Design the link that closes one fastening on the side of an exoskeleton's corset. At one end it stays in the folded eye of a leather strap, 13 mm wide, whose eye is 3 mm across inside. At the other it snaps by hand into a catch, 10 mm wide, with a slot 2.8 mm high. Catch and eye should lie 55 to 75 mm apart, to span the seam. An assistant tightens the strap by hand, to about 100 N. It is worn over clothing, may meet sweat, and is opened at every session; 16 are needed a year.

A rectangle of 2.5 mm wire suits both ends: it passes the 3 mm eye and leaves 0.3 mm in the catch's slot. Between wire centres the loop is 64 mm long and 21 mm wide. With corners of 4 mm radius, each end bar keeps 13 mm straight, which is the strap's full width and more than the catch's.

The wire isn't welded. Its ends meet with a 0.4 mm gap in the middle of the strap's bar, where the leather covers them, and the closed bar goes to the catch.

Each half of the open bar takes 50 N, about 7.25 mm from the side wire: 50 × 7.25 / 1.53 = 237 MPa. Annealed 304 would slowly open, so the wire is hard-drawn stainless 304, bent cold and tumbled smooth.

The part in CadQuery (millimetres):

```python
"""Closure loop."""

import cadquery as cq

WIRE, LOOP_R, LOOP_GAP = 2.5, 4, 0.4
CLOSURE_LOOP = (64, 21)


def wire_loop(length, width):
    """The wire's ends meet in the middle of the bar at the origin."""
    path = (
        cq.Workplane("XY")
        .moveTo(0, LOOP_GAP / 2)
        .lineTo(0, width / 2 - LOOP_R)
        .tangentArcPoint((LOOP_R, LOOP_R))
        .lineTo(length - LOOP_R, width / 2)
        .tangentArcPoint((LOOP_R, -LOOP_R))
        .lineTo(length, -width / 2 + LOOP_R)
        .tangentArcPoint((-LOOP_R, -LOOP_R))
        .lineTo(LOOP_R, -width / 2)
        .tangentArcPoint((-LOOP_R, LOOP_R))
        .lineTo(0, -LOOP_GAP / 2)
        .wire()
    )
    return cq.Workplane("XZ", origin=(0, LOOP_GAP / 2, 0)).circle(WIRE / 2).sweep(path)


result = wire_loop(*CLOSURE_LOOP)
```
